Seat for a 3.0 ±0.1 mm square leadless chip in a test socket. The chip is 0.5 to 1.2 mm thick, with pads 0.3 to 0.5 mm long. The seat shields the contact tips until a lid presses the chip down.

Datum: chip centre, housing top, z up; mm.
- Contacts: 20 blades, 0.13 thick, tips 0.2 long at z −1.65. Five a side at 0.4 pitch, 1.35 out, fanning to 1.0 pitch at 8.45 out. Their arms run outward with their tops at z −3.05 as far as 3.55 out, then arch up to z −1.6 between 4.3 and 6.8 out.
- A 0.45 ground plunger rises at the centre.
- Guide: a 16.04 square opening with 45° corners, 18.93 across the corner faces. Rim notch: 1.74 diameter at y 8.4. Shelf at z −3.15.
- Landed, the seat must lie 0.3 below the free tips; raised, just above them.
- Four lifting springs, 2.2 diameter, at (±3.2, ±3.2), 0.25 N each.
- Retention: four floor holes, x ±(4.12 to 5.62), y ±(4.39 to 6.11), with ledges facing down at z −9.
- Chips are placed with tweezers. Tests run from −40 °C up to 150 °C in the oven.
- 20,000 a year.

Travel follows from the two seat heights. Raised, the seat is at z −1.6, which is 0.05 mm above the tips. Landed, it is at −1.95, so the plate moves 0.35 mm and its 2.8 mm thickness meets the shelf.

It is injection moulded in PEI, which bears the oven. The mould parts at seat level and the outer walls draft both ways from there. The legs' barbs face up and would lock in the lower half, so two slides, drawn outward along x, must form the legs' outer faces. The pocket, the tip slots and the plate's corner faces need ground inserts that hold ±0.02 mm: a blade has only 0.02 mm a side in its slot, and the largest chip 0.03 mm in all in the pocket.

- **Pocket:** 3.13 mm square takes the largest body. A funnel from 4.4 mm centres the chip, and a cross-shaped relief admits tweezers.
- **Tip slots:** 0.17 mm wide, flared below to catch the blades at assembly. The floor is only 1 mm thick here, which keeps the fine mould cores short.
- **Bays:** deeper hollows further out clear the arching arms.
- **Legs:** four, 1.1 mm thick at rounded roots, with 0.35 mm barbs. They bend 0.23 mm on entry, a strain of about 0.9 %, and then hold the plate against its springs.

The model, in CadQuery:

```python
"""Nest plate."""

from math import atan2, degrees
import cadquery as cq

DRAFT, PLAY = 0.6, 0.12
CHIP, PITCH, ROW, TIP_R = 3, 0.4, 5, 1.35  # the tips stand under the middle of the shortest pad
POCKET = CHIP + 0.13  # takes the largest chip, and keeps the smallest over the tips
MOUTH, SEAT_Z, SEAT_WALL, RELIEF = 4.4, -1.6, 0.4, (5.2, 1.3)
NEST = 15.8
NEST_T = 2.8
NEST_CUT = 2.5
NEST_BEVEL = 0.7
TAB_Y, TAB_D = 8.4, 1.5
WINDOW, WINDOW_AT, BRIDGE = (0.9, 1.6), (6.35, 5.25), 0.5
INDEX_Y, NEST_FIELD, NEST_FIELD_X = -3.1, (1.3, 6.8, 0.15), -6.7
TICK, TICK_AT = (0.2, 0.9, 0.1), (-3.9, 0.5)
FLUTE = (0.5, 0.34)
NEST_FLOOR_Z, BAY, BAY_Z = SEAT_Z - 1, (3.4, 6.9), -1.1
LEG_X, LEG_T, LEG_TIP, LEG_ROOT_R, LEG_Z, BARB, BARB_Z = 5.5, 1.1, 1, 0.35, -9.8, 0.35, -9
SLOT = 0.17
COMB_PITCH = 1
REACH = 7.1
WIPE_ROOM, SLOT_L, END_SLOT_L, SLOT_LEAD = 0.28, 0.8, 0.52, 0.1
PLUNGER_HOLE = 0.6
NEST_SPRING = dict(wire=0.2, outer=2.2, active_coils=8, free_length=7.4, fitted_length=6.6)
NEST_SEATS = [(x, y) for x in (-3.2, 3.2) for y in (-3.2, 3.2)]
SIDES = (0, 90, 180, 270)


def turn(angle):
    return cq.Location((0, 0, 0), (0, 0, 1), angle)


def contact_places(along=0, first=0, step=1):
    """A place on each contact's line, `along` from its tip, with x along the blade."""
    row = [i - ROW // 2 for i in range(first, ROW, step)]
    fan = [cq.Location((TIP_R, i * PITCH, 0)) * turn(degrees(atan2(i * (COMB_PITCH - PITCH), REACH))) for i in row]
    return [turn(side) * blade * cq.Location((along, 0, 0)) for side in SIDES for blade in fan]


def across(x0, x1, *points):
    """A side profile, extruded from x0 to x1."""
    return cq.Workplane("YZ", origin=(x0, 0, 0)).polyline(points).close().extrude(x1 - x0)


def upward(z):
    return cq.Workplane("XY", origin=(0, 0, z))


def downward(z):
    """A sketch plane for what is sunk from above."""
    return cq.Workplane(cq.Plane(origin=(0, 0, z), xDir=(-1, 0, 0), normal=(0, 0, -1)))


def flared_slot(length, width, end_z, neck_z, mouth_z):
    """A blade's slot along x: parallel from its end to its neck, then opening into a lead-in."""
    wall = [(width / 2, end_z), (width / 2, neck_z), (width / 2 + SLOT_LEAD, mouth_z)]
    return across(-length / 2, length / 2, *wall, *[(-y, z) for y, z in reversed(wall)])


def nest_leg():  # tapered snap leg with a round root; it bends 0.23, a strain of 0.9 %
    back, flare = LEG_X - LEG_T, LEG_ROOT_R + 0.02
    points = [(LEG_X, -NEST_T), (LEG_X + flare, -NEST_T), (LEG_X, 0.2 - NEST_T), (back - flare, -NEST_T),
              (back, -NEST_T), (LEG_X - LEG_TIP, LEG_Z), (LEG_X, LEG_Z), (LEG_X + BARB, BARB_Z - 0.2),
              (LEG_X + BARB, BARB_Z), (LEG_X, BARB_Z)]
    roots = cq.selectors.BoxSelector((back - 0.1, -NEST_T - 0.1, -1), (LEG_X + 0.1, -NEST_T + 0.1, 1))
    side = cq.Sketch().polygon([*points, points[0]]).vertices(roots).fillet(LEG_ROOT_R)
    near, far = (WINDOW_AT[1] + way * WINDOW[1] / 2 for way in (-1, 1))
    return (
        cq.Workplane("XZ")
        .placeSketch(side)
        .extrude(NEST, both=True)
        .intersect(across(0, NEST, (near, SEAT_Z), (near + PLAY, LEG_Z), (far - PLAY, LEG_Z), (far, SEAT_Z)))
    )


edge = NEST / 2
octagon = cq.Sketch().rect(NEST, NEST).vertices().chamfer(NEST_CUT)
# drafted both ways from the level of the seat
nest = upward(SEAT_Z).placeSketch(octagon).extrude(-SEAT_Z, taper=DRAFT)
nest = nest.union(downward(SEAT_Z).placeSketch(octagon).extrude(SEAT_Z + NEST_T, taper=DRAFT))
bevel = across(-edge, edge, (edge - NEST_BEVEL, 0), (edge, SEAT_Z), (edge, 0))
nest = nest.cut(bevel).cut(bevel.mirror("XZ"))

# Bays for the contacts' arms, shallow under the pocket
inner, outer = (0.9 + r / 6 for r in BAY)
corner = 0.9 / (1 - 1 / 6)  # where neighbouring arms meet
arm = [(BAY[1], -outer), (BAY[1], outer), (corner, corner)]
cross = [*arm, *[(-y, x) for x, y in arm], *[(-x, -y) for x, y in arm], *[(y, -x) for x, y in arm]]
nest = nest.cut(upward(-NEST_T).polyline(cross).close().extrude(NEST_FLOOR_Z + NEST_T, taper=DRAFT))
bay = (
    upward(-NEST_T)
    .polyline([(BAY[0], -inner), (BAY[1], -outer), (BAY[1], outer), (BAY[0], inner)])
    .close()
    .extrude(BAY_Z + NEST_T, taper=DRAFT)
)
for side in SIDES:
    nest = nest.cut(bay.rotate((0, 0, 0), (0, 0, 1), side))

flutes = (  # flutes in the two x sides, over the contacts' outer ends
    upward(-NEST_T)
    .rarray(NEST, COMB_PITCH, 2, ROW)
    .rect(*FLUTE)
    .extrude(SEAT_Z + NEST_T, taper=DRAFT)
)
seats = (
    upward(-NEST_T)
    .pushPoints(NEST_SEATS)
    .circle(NEST_SPRING["outer"] / 2 + PLAY)
    .extrude(SEAT_Z + NEST_T, taper=DRAFT)
)
nest = nest.cut(flutes).cut(seats)

tab = (  # tab that keys the nest in the base
    downward(SEAT_Z)
    .center(0, (edge + TAB_Y) / 2)
    .slot2D(TAB_Y - edge + TAB_D, TAB_D, 90)
    .extrude(SEAT_Z + NEST_T, taper=DRAFT)
)
nest = nest.union(tab)

# Chip pocket with its funnel and tweezer reliefs
funnel = (
    cq.Workplane("XY")
    .rect(MOUTH, MOUTH)
    .workplane(offset=SEAT_Z + SEAT_WALL)
    .rect(POCKET, POCKET)
    .loft(ruled=True)
)
nest = nest.cut(funnel).cut(upward(SEAT_Z).rect(POCKET, POCKET).extrude(SEAT_WALL))
for size in (RELIEF, RELIEF[::-1]):
    nest = nest.cut(downward(0).rect(*size).extrude(-SEAT_Z, taper=DRAFT))

# Tip slots, with a lead-in from below, and the ground plunger's hole; the slots at the rows' ends stop at the pocket's wall
for i in range(ROW):
    length = END_SLOT_L if i in (0, ROW - 1) else SLOT_L
    slot = flared_slot(length, SLOT, SEAT_Z, NEST_FLOOR_Z + 0.25, NEST_FLOOR_Z).val()
    for place in contact_places(length / 2 - WIPE_ROOM, i, ROW):
        nest = nest.cut(cq.Workplane(obj=slot.moved(place)))
nest = nest.cut(upward(0).circle(PLUNGER_HOLE / 2).extrude(-NEST_T))
grooves = (  # the middle slots run on as shallow grooves
    cq.Workplane("XY", origin=(TIP_R - PITCH, 0, SEAT_Z))
    .rarray(PITCH, PITCH, 1, ROW - 2)
    .rect(PITCH, SLOT)
    .extrude(-0.1)
)
for side in SIDES:
    nest = nest.cut(grooves.rotate((0, 0, 0), (0, 0, 1), side))

# Bridged windows, the index notch, the field for the size mark and the tick that orients the chip
windows = [(x, y) for x in (-WINDOW_AT[0], WINDOW_AT[0]) for y in (-WINDOW_AT[1], WINDOW_AT[1])]
nest = nest.cut(upward(0).pushPoints(windows).rect(*WINDOW).extrude(-BRIDGE))
openings = [(x, y + way * (WINDOW[1] + BRIDGE) / 4) for x, y in windows for way in (-1, 1)]
nest = nest.cut(
    downward(0)
    .pushPoints(openings)
    .rect(WINDOW[0], (WINDOW[1] - BRIDGE) / 2)
    .extrude(-SEAT_Z, taper=DRAFT)  # blind, clear of the legs' roots
)
nest = nest.cut(upward(0).center(edge, INDEX_Y).slot2D(2.6, 1).extrude(-NEST_T))
for place, (width, height, depth) in (((NEST_FIELD_X, 0), NEST_FIELD), (TICK_AT, TICK)):
    nest = nest.cut(upward(0).center(*place).rect(width, height).extrude(-depth))

legs = nest_leg().mirror("YZ", union=True).mirror("XZ", union=True)
nest = nest.union(legs)

result = nest
```
